Inside a jewelry box, the front and rear walls need a lining that protects the jewelry and hides the joinery. That is two pieces a box, 6,000 a year.

Work from the floor covering at the middle of the wall. The wall's flat inner face is 168.7 mm long between its corners and meets its neighbours at 135 degrees; they are lined in the same way. Wall and rim together run up 55 mm, with a glue joint at 47 mm. On the rear wall the rim also has two hinge notches, 25.6 mm long and 3.4 mm deep from the top, centred 54 mm either side of the middle. These should be closed off from inside.

When the lid shuts, its own lining comes down to the 55 mm level, and the two should meet to keep out dust. The lining goes in from above, after painting. The box is 160 mm between these walls and needs 140 mm clear. Silver must not tarnish.

One flat rectangle of 1 mm self-adhesive felt does all of this. It runs the full 55 mm, so it covers the glue joint, closes the backs of the hinge notches and meets the lid's lining edge to edge. Two linings leave 158 mm between the walls.

The length comes from the corner. At 135 degrees, a layer 1 mm thick shortens the visible face by 2 x 0.41 mm, from 168.7 to 167.9 mm, so I cut it at 168 mm. The ends are square. They touch the neighbours at the visible face, and the small wedge left behind them is hidden.

A single folded strip round all eight walls would save seven butt joints, but it would be awkward to place past a painted rim once the adhesive is bare. Separate panels are easier to set straight. Felt needs no hem, so a steel-rule die finishes the piece. The adhesive is acid-free, but that alone does not keep silver bright: sulphur tarnishes it, and wool felt gives sulphur off. So the felt must be polyester, and its dye and adhesive free of sulphur.

The model, in CadQuery:

```python
"""Long liner."""

from math import radians, tan
import cadquery as cq

LENGTH = 260
CORNER = 39                 # cut off each corner at 45 degrees
MITRE = 22.5
PARTING_Z = 72              # top of the rim
BASE = 15
WALL = 12
WALL_INSET = 4              # from the outside of the box to the wall's outer face
FELT = 1
LONG_FACE = LENGTH - 2 * CORNER
INSIDE = WALL_INSET + WALL
FLOOR_Z = FELT + BASE
LINER_Z = FLOOR_Z + FELT
LINER_HEIGHT = PARTING_Z - LINER_Z


def face_length(face, inset):
    return face - 2 * inset * tan(radians(MITRE))


def liner_length(face):
    return round(face_length(face, INSIDE + FELT))


face = LONG_FACE
height = LINER_HEIGHT

panel = cq.Workplane("XY").box(
    liner_length(face), FELT, height, centered=(True, False, False)
)

result = panel
```
